Two halves of a robot's base cover meet in a seam across the machine, and spills that enter it must not reach the electronics under the steel top plate. The datum is the seam's middle, on the plate's upper face. Lips just under 2 mm wide hang from both edges of the seam, 194 mm to each side, and end 7 mm above the plate. A 70 mm lidar stands upright 15 mm ahead of the datum, in a 73 mm hole in the plate, and a lip 2 mm wide surrounds a 73 mm hole in the cover above it. Nothing moves, but the covers come off for service. 2,000 are needed a year.

One piece has to seal a straight seam and a round sensor, so I join a strip and a ring and avoid a butt joint where they meet. Self-adhesive foam, cut on a steel-rule die with hole and outline in one stroke, costs little and sticks to the plate.

The foam is 10 mm thick and the lips press it to 7 mm, a squeeze of 30%. The strip is 392 × 20 mm: it runs 2 mm past the lips at each end and leads water out to the sides. The ring is 94 mm across, which leaves 8.5 mm outside the lip's 77 mm. Its bore is 63 mm, so it stretches by a ninth over the 70 mm lidar and grips it without glue.

The model, in CadQuery:

```python
"""Top seal. Its ring is stretched over the lidar, and its arms lead what enters the seam out to the sides."""

import cadquery as cq

SEAL_T = 10
SEAL_HALF = (196, 10)
SEAL_D = 94
SEAL_BORE = 63
LIDAR_Y = -15

arms = (
    cq.Workplane("XY")
    .box(2 * SEAL_HALF[0], 2 * SEAL_HALF[1], SEAL_T, centered=(True, True, False))
    .edges("|Z")
    .fillet(4)
)
ring = cq.Workplane("XY", origin=(0, LIDAR_Y, 0)).circle(SEAL_D / 2).extrude(SEAL_T)
bore = cq.Workplane("XY", origin=(0, LIDAR_Y, 0)).circle(SEAL_BORE / 2).extrude(SEAL_T)

seal = arms.union(ring).cut(bore)

result = seal
```
